This gear makes a fan's head swing: it is driven by a small pinion and pushes a link round on a crank. It turns in grease on a fixed post, 9 mm across and 14.4 mm long below its shoulder, with a 12 mm washer at the end. Heights are from that shoulder. The pinion has 11 teeth, module 0.8, shift +0.3, with its axis 26.3 mm away. It reaches from +0.3 to -7.7 mm, and 5 mm higher when the user stops the swing, and must stay in mesh. The link is 1.5 mm thick with a 7.2 mm eye, which circles at 11.5 mm radius between -19.9 and -21.7 mm, kept by a 9 mm washer and a 2.9 mm tapping screw. The pinion gives at most 0.15 N m; take the link's pull at mid-stroke. 50,000 are needed a year.

The pinion's 0.15 N m becomes 0.75 N m here, through 55 teeth against 11, and 0.75 / 0.0115 = 65 N at the link in mid-stroke. Acetal carries that and runs well on a greased post, and one moulding can hold teeth, bearing and crank pin.

The teeth have a -0.3 shift to match the pinion and are 8 mm wide, so 2.5 mm still engage when the pinion is lifted. Behind them the gear is hollowed to a 2.5 mm web, which keeps the sections thin enough to mould evenly. The hub is 14 mm long, against tipping.

The link runs well below the teeth, so its pin stands on a boss 10.2 mm across at the web. The 65 N bends the boss's root with about 1.2 N m, and ribs tie it to hub and rim. The pin is 7 mm across and 1.8 mm long, so the washer leaves the link free. A core from above thins the boss.

The part in FreeCAD (millimetres):

```python
"""Crank gear. z = 0 is its top face, 0.2 mm below the post's shoulder when the gear is midway in its end play."""

import FreeCAD as App
import Part
from FreeCAD import Vector
from math import acos, cos, degrees, pi, radians, sin, tan

DRAFT = 1.5
PILOT = 2.3
AXIS_RISE = 102
NECK_TOP = 56
MODULE = 0.8
BACKLASH = 0.15
SHIFT = 0.3
CRANK_TEETH = 55
GEAR_W = 8
CRANK_TOP = -24.5
POST_D = 9
POST_L = 14
CRANK_BOSS = 10.2
CRANK_PILOT = 10
THROW = 11.5
PIVOT_D, PIVOT_L = 7, 1.8  # the crank pin, on which the link runs
LINK_Z = NECK_TOP - AXIS_RISE
CRANK_DEEP = CRANK_TOP - LINK_Z - PIVOT_L


def polar(radius, angle):
    return Vector(radius * cos(radians(angle)), radius * sin(radians(angle)), 0)


def peg(d, start, end, at=(0, 0), draft=DRAFT):
    """A round boss or core along z, d across at start and drafted toward end."""
    length = abs(end - start)
    return Part.makeCone(
        d / 2, d / 2 - length * tan(radians(draft)), length, Vector(*at, start), Vector(0, 0, end - start)
    )


def teeth(module, count, shift=0.0):
    """The outline of an involute gear, 20 degrees, with a tooth on +x."""
    pitch = module * count / 2
    base, tip, root = pitch * cos(radians(20)), pitch + module * (1 + shift), pitch - module * (1.25 - shift)
    half = (module * (pi / 2 + 2 * shift * tan(radians(20))) - BACKLASH) / (2 * pitch) + tan(radians(20)) - radians(20)
    middle = (root + tip) / 2
    foot, waist, crest = [degrees(half - tan(acos(base / r)) + acos(base / r)) for r in (root, middle, tip)]
    step = 360 / count
    rim = []
    for turn in (k * step for k in range(count)):
        a, b = polar(root, turn - foot), polar(tip, turn - crest)
        c, d = polar(tip, turn + crest), polar(root, turn + foot)
        rim += [
            Part.Arc(a, polar(middle, turn - waist), b).toShape(),
            Part.LineSegment(b, c).toShape(),
            Part.Arc(c, polar(middle, turn + waist), d).toShape(),
            Part.LineSegment(d, polar(root, turn + step - foot)).toShape(),
        ]
    return Part.Wire(rim)


pin, tip, inside = (THROW, 0), -CRANK_DEEP - PIVOT_L, MODULE * CRANK_TEETH / 2 - 3.6

# turns on the case's post; the link runs greased on its moulded pin
gear = (
    Part.Face(teeth(MODULE, CRANK_TEETH, -SHIFT))
    .extrude(Vector(0, 0, -GEAR_W))
    .cut(peg(2 * inside, -GEAR_W, -2.5))
    .fuse(peg(POST_D + 4.2, -2.5, -POST_L, draft=1))
    .fuse(peg(CRANK_BOSS, -2.5, -CRANK_DEEP, pin, draft=1))
    .fuse(peg(PIVOT_D, -CRANK_DEEP, tip, pin, draft=1))
)

for start, end, width, depth in ((POST_D / 2, THROW, 6, POST_L - 1), (THROW, inside + 1, 5, GEAR_W)):  # ribs to hub and rim
    lean = (depth - 2.5) * tan(radians(1))
    rib = Part.makeWedge(
        start, 2.5, -width / 2, -width / 2 + lean, start + lean,
        end, depth, width / 2, width / 2 - lean, end - lean,
    )
    rib.rotate(Vector(0, 0, 0), Vector(1, 0, 0), -90)
    gear = gear.fuse(rib)

gear = (
    gear.cut(peg(POST_D + 0.25, 0, -POST_L, draft=0.5))
    .cut(peg(5.4, 0, tip + CRANK_PILOT, pin, draft=1))
    .cut(peg(PILOT + 0.1, tip, tip + CRANK_PILOT, pin, draft=0.5))
)

result = gear.removeSplitter()
Part.show(result)
```
